On the road, each folded side arm of a spraying drone lies beside the body, and this part holds it off the frame rail. Taking the middle of the rail's 64 mm high outer face as datum, the axis of the 45 mm arm tube passes 69 mm out and 121 mm up, 17° off the rail's length; at two corners of the aircraft the same arrangement is upside down. The tube snaps into a rubber saddle, 57 mm across, 12 mm thick and glued into this part, coming from outside and 7° above level, and takes about 90 N to pull out. The rail has two 4.5 mm holes, 26.5 mm above and below the datum, reached from inside. It is outdoors, with vibration; 1,200 are needed a year.

The load is small but the reach is long, so a flat nylon bracket is enough. It is routed from 12 mm PA6 plate, the saddle's thickness. Being flat, it can be turned over to serve the inverted corners.

The U-shaped jaw has a 57 mm bore for the saddle and 10 mm of nylon round it. Its mouth leans 7° upward, in line with the arriving arm. The mouth is as wide as the bore, so only the glue keeps the saddle in: 90 N over some 1,770 mm² is 0.05 MPa.

Three windows lighten the bracket between jaw and foot. Their corners have a 3.3 mm radius, which a 6.35 mm cutter can follow.

Two 3.4 mm holes run 14 mm into the foot's edge for 4.2 mm tapping screws. A 90 N pull at the jaw tips the foot about its lower edge: 90 N × 153 mm ÷ 58.5 mm = 235 N on the upper screw.

The part in build123d (millimetres):

```python
"""Arm clip."""

import math
from collections import namedtuple
from build123d import *

X = Vector(1, 0, 0)
Z = Vector(0, 0, 1)
ARM_Z = 570
RAIL_H = 64
RAIL_Y = 170
BOLT_Z = 26.5
SIDE_MOTOR, SIDE_ANGLE, SIDE_ROLL, SIDE_FOLD = (507, 949), 70, 18, 115
END_MOTOR_X, END_RISE, END_FOLD = 893, 8, 98
ROOT_X = 374
ROOT_Z = 578
ROOT_BOSS = 28
SHOULDER_BOSS = 22
SIDE_REACH = (SIDE_MOTOR[1] - RAIL_Y) / math.sin(math.radians(SIDE_ANGLE))
SHOULDER_X = SIDE_MOTOR[0] - SIDE_REACH * math.cos(math.radians(SIDE_ANGLE))
BASE_L = 38
PIVOT = (7, -34)
SIDE_ARM = SIDE_REACH - SHOULDER_BOSS - BASE_L  # hinge face to motor axis
END_ARM = (END_MOTOR_X - ROOT_X) / math.cos(math.radians(END_RISE)) - ROOT_BOSS - BASE_L
CLIP_X, CLIP_T, CLIP_RIB, CLIP_BORE, CLIP_OUTER = 149, 12, 5, 57, 77
CLIP_LEAN = 7  # the jaw faces the way from which the arm comes
Bore = namedtuple("Bore", "at along d depth tap thread")


def plain(at, along, d, depth):
    return Bore(Vector(at), Vector(along), d, depth, 0, 0)


def wide(size, centre=0):
    return (centre - size / 2, centre + size / 2)


def drill(holes):
    """Drills the holes, each with its 118 degree point; threads stand at their major diameter."""
    tools = []
    for hole in holes:
        r = hole.d / 2
        mouth = [(hole.tap / 2, 0), (hole.tap / 2, hole.thread), (r, hole.thread)] if hole.tap else [(r, 0)]
        outline = [(0, 0), *mouth, (r, hole.depth), (0, hole.depth + r / math.tan(math.radians(59)))]
        section = Face(Wire.make_polygon([(u, 0, v) for u, v in outline]))
        tools.append(Plane(hole.at, z_dir=hole.along) * Solid.revolve(section, 360, Axis.Z))
    add(tools, mode=Mode.SUBTRACT)


def near(shapes, points):
    return [min(shapes, key=lambda s: (Vector(s.center()) - Vector(p)).length) for p in points]


def polar(length, degrees):
    return Vector(length * math.cos(math.radians(degrees)), length * math.sin(math.radians(degrees)), 0)


SHOULDER_AXIS = polar(1, SIDE_ANGLE)
ROOT_AXIS = Vector(math.cos(math.radians(END_RISE)), 0, math.sin(math.radians(END_RISE)))


def folded_by(angle):
    return Pos(*PIVOT) * Rot(0, 0, -angle) * Pos(-PIVOT[0], -PIVOT[1])


def frame(at, x, z):
    return Location(Plane(Vector(at), x_dir=Vector(x), z_dir=Vector(z)))


def spot(place, *point):
    return (place * Pos(*point)).position


def way(place, direction):
    return spot(place, direction) - place.position


Arm = namedtuple("Arm", "name number hand hinge drive length fold end side")


def lay_out_arm(name, number, end, side):
    """An arm's two frames: at the hinge's closed faces, and under the motor."""
    if side:
        along = Vector(end * SHOULDER_AXIS.X, side * SHOULDER_AXIS.Y, 0)
        face = Vector(end * SHOULDER_X, side * RAIL_Y, ARM_Z) + along * (SHOULDER_BOSS + BASE_L)
        roll = polar(1, SIDE_ROLL)
        folds_to, up = Vector(-end * SHOULDER_AXIS.Y, side * SHOULDER_AXIS.X, 0) * roll.X + Z * (end * roll.Y), Z
    else:
        along, up = Vector(end * ROOT_AXIS.X, 0, ROOT_AXIS.Z), Vector(-end * ROOT_AXIS.Z, 0, ROOT_AXIS.X)
        face, folds_to = Vector(end * ROOT_X, 0, ROOT_Z) + along * (ROOT_BOSS + BASE_L), -up
    length, fold = (SIDE_ARM, SIDE_FOLD) if side else (END_ARM, END_FOLD)
    return Arm(name, number, 1 if number % 2 else -1, frame(face, along, folds_to.cross(along)), frame(face + along * length, along, up), length, fold, end, side)


ARMS = [lay_out_arm(*row) for row in [("nose", 1, 1, 0), ("front left", 2, 1, 1), ("rear left", 3, -1, 1), ("tail", 4, -1, 0), ("rear right", 5, -1, -1), ("front right", 6, 1, -1)]]


def clip_jaw():
    """Where a folded arm crosses its clip: out from the rail's face, and up from the arms' height."""
    folded = ARMS[1].hinge * folded_by(SIDE_FOLD)
    centre = spot(folded, (-CLIP_X - folded.position.X) / way(folded, X).X, 0, 0)
    return centre.Y - RAIL_Y, centre.Z - ARM_Z


CLIP_HOLES = [plain((0, z, 0), X, 3.4, 14) for z in wide(2 * BOLT_Z)]


def clip_outline():
    u, v = clip_jaw()
    inner, outer = (Vector(0, RAIL_H / 2), Vector(u - 30, v + 15)), (Vector(20, -RAIL_H / 2), Vector(u + 12, v - 31))
    on_inner, on_outer = (lambda t: inner[0] + (inner[1] - inner[0]) * t), (lambda t: outer[0] + (outer[1] - outer[0]) * t)
    cells = [[Vector(0, -22), on_outer(0.08), on_outer(0.41), Vector(0, 22)], [on_inner(0), on_outer(0.49), on_inner(0.42)], [on_outer(0.47), on_outer(0.98), on_inner(0.4)]]
    windows = [Face(Wire.make_polygon(cell).offset_2d(-CLIP_RIB - 2).offset_2d(3.3)) for cell in cells]
    with BuildSketch() as outline:
        Polygon((0, -RAIL_H / 2), *outer, *reversed(inner), align=None)
        with Locations(Pos(u, v) * Rot(0, 0, CLIP_LEAN)):
            Circle(CLIP_OUTER / 2)
            RectangleRounded(30, CLIP_OUTER, 3, align=(Align.MIN, Align.CENTER))
            Rectangle(10, CLIP_OUTER, align=(Align.MIN, Align.CENTER))
            Circle(CLIP_BORE / 2, mode=Mode.SUBTRACT)
            Rectangle(40, CLIP_BORE, align=(Align.MIN, Align.CENTER), mode=Mode.SUBTRACT)
        fillet(near(outline.vertices(), [(u + 11, v - CLIP_OUTER / 2)]), 4)
        add(windows, mode=Mode.SUBTRACT)
    return outline.sketch


with BuildPart() as part:
    extrude(clip_outline(), amount=CLIP_T / 2, both=True)
    drill(CLIP_HOLES)

result = part.part
```
